We need the floor of a round battery housing on top of a flying camera's mast, 20 a year. The origin is the mast's axis.

From below, a collar with a 42 mm spigot, 3 mm high, brings twelve M3 screws on a 52 mm circle, reaching 6 mm in; supply leads pass through its middle. On top stand two battery brackets with M4 screws at x ±46, y ±37 mm, and a circuit board on M2.5 studs, 6 mm long, at x 58 and 92, y ±34 mm. A 22 mm stop switch goes through at x -80 mm.

The cover is 229.2 mm inside at its rim. It slips over this part's edge, rests on top, and is held by four M3 thumb screws from the side, at 45° and every 90°. It must fit one way round only, keyed at 0°. The two packs weigh 2.8 kg. Rain runs off the cover.

Everything fastens to this plate, so threads set its thickness. At 6.35 mm the M3 holes for the thumb screws fit into the edge with 1.7 mm of metal on either side, and the 6 mm studs and collar screws find full depth. These need no rim, nuts or inserts. The price is weight, about 0.7 kg.

The disc is 228 mm across, which gives the cover 0.6 mm of play all round. It is laser-cut from 6061 with just two openings: 42.6 mm for the collar's spigot and the leads, and 22.6 mm for the switch. Both have room for the tolerance of a laser-cut edge. The threads are then drilled and tapped.

At 0° a 3 mm hole, 9 mm deep, enters the edge. A spring pin in it keys the cover, so its holes always meet the threads.

The part in FreeCAD (millimetres):

```python
"""Tray."""

import math
import FreeCAD as App
import Part
from FreeCAD import Vector

PITCH = {2.5: 0.45, 3: 0.5, 4: 0.7, 5: 0.8, 6: 1, 9: 0.5}
SHEET_PLAY = 0.6  # on a diameter that is laser-cut
PAN_HOLLOW = 42
COLLAR_PCD = 52
COLLAR_SCREWS = 12
TRAY_D = 228
TRAY_T = 6.35
HOOD_SCREWS = (45, 135, 225, 315)
HOOD_KEY_IN = 8
UPRIGHT_Y = 22
UPRIGHT_FEET = [(-46, 15), (46, 15)]
POWER_BOARD_X = 75
POWER_HOLES = [(x, y) for x in (-17, 17) for y in (-34, 34)]
SWITCH_X = -80
SWITCH_D = 22
CROSS_PIN = 3


def polar(r, angle):
    return r * math.cos(math.radians(angle)), r * math.sin(math.radians(angle))


def circle_of(d, count, start=0):
    return [polar(d / 2, start + 360 * k / count) for k in range(count)]


def rod(d, a, b):
    return Part.makeCylinder(d / 2, (b - a).Length, a, b - a)


def drill(shape, holes):
    """Cuts these holes into the shape; under a blind thread the core hole runs on for two pitches."""
    for at, along, d, depth, kind in holes:
        at, along = Vector(*at), Vector(*along).normalize()
        start = at - along  # 1 mm outside the part
        shape = shape.cut(rod(d, start, at + along * depth))
        if kind == "blind tap":
            shape = shape.cut(rod(d - PITCH[d], start, at + along * (depth + 2 * PITCH[d])))
    return shape


COLLAR_HOLES = circle_of(COLLAR_PCD, COLLAR_SCREWS)
TRAY_HOLES = [(SWITCH_X, 0, SWITCH_D + SHEET_PLAY), (0, 0, PAN_HOLLOW + SHEET_PLAY)]
# each hole: at, along, d, depth, kind
TRAY_THREADS = ([((x, y, TRAY_T), (0, 0, -1), 3, TRAY_T, "tap") for x, y in COLLAR_HOLES]
                + [((x, s * (UPRIGHT_Y + y), TRAY_T), (0, 0, -1), 4, TRAY_T, "tap") for s in (-1, 1) for x, y in UPRIGHT_FEET]
                + [((POWER_BOARD_X + x, y, TRAY_T), (0, 0, -1), 2.5, TRAY_T, "tap") for x, y in POWER_HOLES]
                + [((*polar(TRAY_D / 2, a), TRAY_T / 2), (*polar(-1, a), 0), 3, 8, "blind tap") for a in HOOD_SCREWS])
TRAY_KEY_HOLE = ((TRAY_D / 2, 0, TRAY_T / 2), (-1, 0, 0), CROSS_PIN, HOOD_KEY_IN + 1, "blind")

tray = Part.makeCylinder(TRAY_D / 2, TRAY_T)
for x, y, d in TRAY_HOLES:
    tray = tray.cut(Part.makeCylinder(d / 2, TRAY_T, Vector(x, y, 0)))
tray = drill(tray, [*TRAY_THREADS, TRAY_KEY_HOLE])

result = tray
Part.show(result)
```
